This is the fairing on the upstream end of an underwater thruster. It smooths the flow over a turning shaft end and lets the cable out. It floods, so it sees no pressure difference at 200 m, only drag and knocks, and it must drain when lifted out with the shaft level.

Take the rim of the motor's fixed pod as datum. The rim is 39.3 mm across outside, with a recess 37 mm across and 2.2 mm deep inside it. The shaft's end reaches 6 mm past the rim, with a collar 11.5 mm across on it. Two 5 mm posts, 12.5 mm left and right of the axis, end 9 mm past the rim and take 2.2 x 9.5 mm tapping screws from the front. The cable's rubber sleeve, 6.5 mm across, runs parallel to the axis 11 mm below it, and starts to taper and bend 27 mm past the rim. Keep within 32 mm of the rim. We build 3,000 a year.

A thin, closed, curved shell with little load suits injection moulding, and PC stands knocks. The outside is a blunt ogive 28 mm long, with a wall of 2.5 mm.

A ring 2 mm long drops into the pod's recess with 0.2 mm of play all round and centres the cone. Two wells, open to the outside so that the mould can draw them, bring the screw heads down to the posts. Their 1.5 mm floors leave 8 mm of each screw in its post.

The sleeve passes a spout with a 7 mm bore, which ends at 27 mm, just where the sleeve begins to bend. Its mouth is rounded by 0.6 mm so that it doesn't cut the rubber. Two notches in the rim, 4 mm wide, sit above and below the axis: with the shaft level, the lower one drains and the upper one lets air in.

The part in CadQuery (millimetres):

```python
"""Nose cone. z = 0 is the pod's rim, z points upstream, and +y points down."""

from math import radians, tan
import cadquery as cq

DRAFT = 1
EDGE = 0.2
CABLE_R = 11  # below the axis
POD_D = 40
POD_L = 28
POD_WAIST = 9  # from its downstream end to its widest line
NOSE_L = 28
NOSE_WALL = 2.5
NOSE_BLUNT = 8  # how far the tip's round reaches out
LAP_L, LAP_PLAY = 2, 0.4


def slope(length, angle=DRAFT):
    return length * tan(radians(angle))


NOSE_D = POD_D - 2 * slope(POD_L - POD_WAIST)
LAP_R = (NOSE_D - NOSE_WALL + LAP_PLAY / 2) / 2
SPOUT_D, SPOUT_BORE, SPOUT_END, SPOUT_L = 9.5, 7, 27, 18  # round the cable's sleeve
SPOUT_MOUTH = 0.6  # radius that the sleeve bends over
NOSE_SCREW_SPAN = 25
NOSE_SCREW_HOLE_D = 2.5
WELL_D, WELL_WALL, WELL_FLOOR = 5, 1.3, 1.5
WELL_Z = 9  # where the screw wells stand on the pod's posts
NOSE_DRAIN = (4, 1.5)  # width, height

NOSE_SCREW_PLACES = [(NOSE_SCREW_SPAN / 2, 0), (-NOSE_SCREW_SPAN / 2, 0)]
CABLE_PLACE = (0, CABLE_R)


def half_section(points):
    """A closed (radius, z) outline, ready to revolve."""
    return cq.Workplane("XZ").polyline(points).close()


def circles(body, r):
    """The round edges of that radius."""
    return body.edges().filter(lambda edge: edge.geomType() == "CIRCLE" and abs(edge.radius() - r) < 1e-4)


def ogive(inset):
    """The nose cone's outside as a solid, or with an inset the room under its wall."""
    r, tip = NOSE_D / 2 - inset, NOSE_L - inset
    return (
        cq.Workplane("XZ")
        .bezier([(r, 0), (r - slope(tip / 2, 2 * DRAFT), tip / 2), (NOSE_BLUNT - inset / 2, tip), (0, tip)])
        .lineTo(0, 0)
        .close()
        .revolve(360, (0, 0), (0, 1))
    )


def wells(width, z):
    """Two drafted recesses from that height up, round the nose screws and open outward."""
    x = NOSE_SCREW_SPAN / 2 + WELL_D
    return (
        cq.Workplane("XY", origin=(0, 0, z))
        .pushPoints([(x, 0), (-x, 0)])
        .slot2D(2 * WELL_D + width, width)
        .extrude(NOSE_L - WELL_Z, taper=-DRAFT)
    )


def spout(d):
    """A drafted round core along the cable, of that diameter at the spout's end."""
    base = cq.Vector(*CABLE_PLACE, SPOUT_END - SPOUT_L)
    return cq.Workplane(obj=cq.Solid.makeCone(d / 2 + slope(SPOUT_L), d / 2, SPOUT_L, base, cq.Vector(0, 0, 1)))


def make_nose_cone():
    """Flooded fairing over the collar and the cable's entry."""
    outside, room, middle = ogive(0), ogive(NOSE_WALL), ogive(NOSE_WALL / 2)
    well_walls = wells(WELL_D + 2 * WELL_WALL, WELL_Z).intersect(middle)
    recesses = wells(WELL_D, WELL_Z + WELL_FLOOR)

    nose = outside.union(spout(SPOUT_D)).cut(spout(SPOUT_BORE))
    nose = circles(nose, SPOUT_BORE / 2).fillet(SPOUT_MOUTH)
    nose = nose.cut(room).union(well_walls).cut(recesses)

    outer, inner = LAP_R - LAP_PLAY / 2, NOSE_D / 2 - NOSE_WALL
    lap = half_section(
        [(inner, 0), (inner + slope(LAP_L), -LAP_L), (outer - EDGE, -LAP_L), (outer, 2 * EDGE - LAP_L), (outer, 0)]
    ).revolve(360, (0, 0), (0, 1))
    drain = cq.Workplane("XY", origin=(0, 0, -LAP_L)).box(
        NOSE_DRAIN[0], NOSE_D, LAP_L + NOSE_DRAIN[1], centered=(True, True, False)
    )
    screw_holes = (
        cq.Workplane("XY", origin=(0, 0, WELL_Z))
        .pushPoints(NOSE_SCREW_PLACES)
        .circle(NOSE_SCREW_HOLE_D / 2)
        .extrude(WELL_FLOOR)
    )
    return nose.union(lap).cut(drain).cut(screw_holes)


result = make_nose_cone()
```
